The fixed seat of a vacuum gate between an airlock and a specimen chamber. All positions are from the middle of the chamber's slot, on its flat side wall; the gate is on the outer side.

- Passage: 154 × 26 mm, corners 5 mm.
- Chamber: a sealing ring round the slot, 163 × 36 mm; M5 threads at 0 and ±72 mm across, 55 mm up and 86 mm down.
- Gate: face 166 × 43 mm. It presses straight in with 1.1 kN, then lifts off and drops.
- Gate housing: 192 mm wide, from 40 mm up to 77 mm down. Its open room is 166.4 mm wide, from 21.5 mm up to 63 mm down. M4 screws at 0 and ±55 mm across, 35 mm up and 72 mm down, reach 5.5 mm beyond it.
- Air adds 0.6 kN to the closing force.
- 60 a year.

One plate has to seal a gate that opens daily and a housing that stays put, so it carries two different grooves. It is milled from 304 plate, which takes a fine sealing face and needs no plating.

Round the slot runs a dovetail on a 163 × 36 mm line, for a 3.55 mm cord. Its 2.9 mm mouth keeps the ring in when the gate lifts away. Round the housing's room a plain groove, 3.9 × 2.3 mm on a 184 × 94 mm line, takes a 3 mm cord.

The thickness is 8 mm. That leaves 5.3 mm under the dovetail, gives the M4 screws their 5.5 mm of thread, and lets the M5 heads sink 5 mm with 3 mm beneath them. The plate measures 198 × 162 mm, so the M5 screws lie above and below the housing. The plate can be bolted to the chamber first and the housing lifted off without disturbing it.

CAD program (FreeCAD, mm):

```python
"""Gate plate. The gate seals on its outer face, pressed by the air in the lock.

The origin lies 137 inside the chamber's side wall and 7 above the middle of the slot; x points out to the gate, y across and z up.
"""

import math
import FreeCAD as App
import Part
from FreeCAD import Vector

RIGHT = Vector(1, 0, 0)
CLEARANCE = {2: 2.4, 2.9: 3.4, 3: 3.4, 4: 4.5, 4.2: 4.8, 5: 5.5, 6: 6.6, 8: 8.4, 10: 11}
CAP_HEAD = {2: 3.8, 3: 5.5, 4: 7, 5: 8.5, 6: 10, 8: 13, 10: 16}
UNDER_TIP = {2: 1.5, 3: 2, 4: 2.5, 5: 3, 6: 3.5, 8: 4, 10: 5}  # a blind tapped hole is so much deeper than its screw
DOVETAIL_FLOOR, DOVETAIL_ANGLE, DROP_IN = 6, 60, 6.5

# The groove of an FKM face seal, width and depth: its cord is squeezed 23 to 24% to a metal stop.
CORD, HEAVY_CORD = (3.9, 2.3), (4.6, 2.7)


def about(half, middle=0):
    return (middle - half, middle + half)


CHAMBER_HALF = 137
SLOT_R = 5
SLOT_HALF, SLOT_Z = 77, (-20, 6)  # passes a 150 specimen
GATE_PLATE_X = (CHAMBER_HALF, 145)
GATE_BODY_X = (145, 196)
GATE_HALF = 96
GATE_BODY_Z = (-84, 33)
SLOT_MID = sum(SLOT_Z) / 2
SLOT_SEAL = (163, 36, 10)
GATE_BODY_SEAL = (184, 94, 8)
# thread, grip, where the heads bear, and how deep these are sunk
GATE_PLATE_BOLTS = (5, 3, [Vector(CHAMBER_HALF + 3, y, z) for y in (-72, 0, 72) for z in (-93, 48)], 5)
# thread, length, grip, and where the heads bear
GATE_BODY_BOLTS = (4, 35, 29.5, [Vector(GATE_BODY_X[0] + 29.5, y, z) for y in (-55, 0, 55) for z in (-79, 28)])


def outline(x, y, z, r):
    """A closed wire round a rectangle with rounded corners, in the plane at x."""
    (y0, y1), (z0, z1) = y, z
    s = r * (1 - math.sqrt(0.5))
    curves = [
        Part.LineSegment(Vector(x, y0 + r, z0), Vector(x, y1 - r, z0)),
        Part.Arc(Vector(x, y1 - r, z0), Vector(x, y1 - s, z0 + s), Vector(x, y1, z0 + r)),
        Part.LineSegment(Vector(x, y1, z0 + r), Vector(x, y1, z1 - r)),
        Part.Arc(Vector(x, y1, z1 - r), Vector(x, y1 - s, z1 - s), Vector(x, y1 - r, z1)),
        Part.LineSegment(Vector(x, y1 - r, z1), Vector(x, y0 + r, z1)),
        Part.Arc(Vector(x, y0 + r, z1), Vector(x, y0 + s, z1 - s), Vector(x, y0, z1 - r)),
        Part.LineSegment(Vector(x, y0, z1 - r), Vector(x, y0, z0 + r)),
        Part.Arc(Vector(x, y0, z0 + r), Vector(x, y0 + s, z0 + s), Vector(x, y0 + r, z0)),
    ]
    return Part.Wire([c.toShape() for c in curves])


def block(x, y, z, r):
    """A block between limits; r rounds its edges along x."""
    return Part.Face(outline(x[0], y, z, r)).extrude(RIGHT * (x[1] - x[0]))


def boss(d, span, place):
    """A cylinder at the place, over span along x."""
    return Part.makeCylinder(d / 2, span[1] - span[0], place + RIGHT * span[0], RIGHT)


def pierce(m, grip, places, sink):
    """Clearance holes and counterbores for these screws."""
    holes = [boss(CLEARANCE[m], (-grip - 0.1, 0.1), p) for p in places]
    return holes + [boss(CAP_HEAD[m] + 1, (0, sink), p) for p in places]


def tap(m, length, grip, places):
    """Tapped holes for these screws."""
    return [boss(m, (-length - UNDER_TIP[m], -grip + 0.1), p) for p in places]


def groove_section(cord, dovetail):
    width, depth = cord
    mouth, floor = width, width
    if dovetail:
        mouth, floor = DOVETAIL_FLOOR - 2 * depth / math.tan(math.radians(DOVETAIL_ANGLE)), DOVETAIL_FLOOR
    return [(-mouth / 2, 0), (mouth / 2, 0), (floor / 2, -depth), (-floor / 2, -depth)]


def frame_groove(size, middle, cord=CORD, dovetail=False):
    """A face groove round a window; size is the mean width, height and corner radius."""
    w, h, r = size
    x = GATE_PLATE_X[1]
    window = outline(x, about(w / 2), about(h / 2, middle), r)
    points = [Vector(x + v, w / 2 + u, middle) for u, v in groove_section(cord, dovetail)]
    section = Part.makePolygon(points + points[:1])
    return window.makePipeShell([section], True, False)


part = block(GATE_PLATE_X, (-GATE_HALF, 102), (-102, 60), 4)
part = part.cut(block(GATE_PLATE_X, about(SLOT_HALF), SLOT_Z, SLOT_R))
part = part.cut(frame_groove(SLOT_SEAL, SLOT_MID, HEAVY_CORD, dovetail=True))
part = part.cut(boss(DROP_IN, (-HEAVY_CORD[1], 0), Vector(GATE_PLATE_X[1], 0, SLOT_MID + SLOT_SEAL[1] / 2)))
part = part.cut(frame_groove(GATE_BODY_SEAL, sum(GATE_BODY_Z) / 2))
for hole in pierce(*GATE_PLATE_BOLTS) + tap(*GATE_BODY_BOLTS):
    part = part.cut(hole)

result = part.removeSplitter()
Part.show(result)
```
